Behind a hollow reducer in a robot's elbow, a barrier must keep the reducer's grease from the dry cable space, at 300 a year. It sits in a 205 mm bore, on a ledge whose opening is 199 mm; take that ledge as datum. The reducer's back lies 26 mm ahead, a flat ring from 179 to 193 mm across, and is fitted afterwards. Grease enters through one 8 mm port in the bore's side, centred 19 mm ahead, and must reach the reducer. An 85 mm drive tube turns through the middle at up to 1,657 rpm, in a bought lip seal 85 x 110 x 12 mm. There is no access for screws once the reducer is in.

With the reducer's back just ahead, I let it hold the piece and use no screws. The cup is 25.8 mm long, which leaves 0.2 mm of float, so that it doesn't keep the reducer off its own seat. A general tolerance of ±0.2 mm on the cup would use up all of that, so I hold its length to 25.8 +0/-0.1 mm, and ask the housing's designer to hold the 26 mm from the ledge to the reducer's back to ±0.15 mm. That leaves between 0.05 and 0.45 mm of float.

It is turned from an aluminium ring. The first 14 mm are 204.9 mm across and carry an O-ring groove 2.4 mm deep; a 3 mm cord is squeezed by a fifth. This part ends 1 mm short of the 8 mm grease port, which leaves room to round the port's edge. On its way in, the O-ring slides over that port and springs 0.6 mm out into it, where a sharp edge can cut it and let grease past. So I ask the housing's designer to round the port's inner edge by 1 mm, to 10 mm across, before the cup goes in.

From there the rim narrows to 190 mm, so grease can run right round it in a 7.5 mm gap. Four 6 mm holes through the rim let it in, whichever way the cup was turned at assembly. The rim's 6 mm wall meets the reducer's flat ring.

The floor is 15 mm thick: the 12 mm seal and a 3 mm shoulder.

The model, in CadQuery:

```python
"""J4 seal cup. Its axis is z, which runs toward the reducer; the ledge lies at z = 474."""

import cadquery as cq

EDGE = 0.5
J4_REDUCER_PILOT = 205
J4_REDUCER_BACK = 35
J4_X = 535
TUBE_SEAL = (85, 110, 12)
CUP_X = 474
CUP_PORT_X = 493  # the O-ring slides over this port, so the housing's designer is asked to round its inner edge by 1

CUP_RING = CUP_X + 7
CUP_END = J4_X - J4_REDUCER_BACK - 0.2  # the cup's length is held to 25.8 +0/-0.1, to keep it off the reducer

FLANGE_R = (J4_REDUCER_PILOT - 0.1) / 2
RING_R = (J4_REDUCER_PILOT - 4.8) / 2
SEAL_R = TUBE_SEAL[1] / 2

# (radius, z) round the half section
profile = [
    (FLANGE_R, CUP_X),
    (FLANGE_R, CUP_X + 14),
    (95, CUP_X + 14),
    (95, CUP_END),
    (89, CUP_END),
    (89, CUP_X + 15),
    (SEAL_R, CUP_X + 15),
    (SEAL_R, CUP_X + 3),
    (46, CUP_X + 3),
    (46, CUP_X),
]
inside_corners = [(95, CUP_X + 14), (89, CUP_X + 15), (SEAL_R, CUP_X + 3)]

# every outside corner is chamfered
cup = (
    cq.Workplane("XZ")
    .polyline(profile)
    .close()
    .revolve(360, (0, 0, 0), (0, 1, 0))
    .edges("%CIRCLE")
    .filter(lambda e: (round(e.radius(), 3), round(e.Center().z, 3)) not in inside_corners)
    .chamfer(EDGE)
)

groove = (
    cq.Workplane("XY", origin=(0, 0, CUP_RING - 2))
    .circle(FLANGE_R + 5)
    .circle(RING_R)
    .extrude(4)
)
cup = cup.cut(groove)

# four radial ports, drilled right across the cup
for plane in ("YZ", "XZ"):
    ports = cq.Workplane(plane, origin=(0, 0, CUP_PORT_X + 1)).circle(6 / 2).extrude(100, both=True)
    cup = cup.cut(ports)

result = cup
```
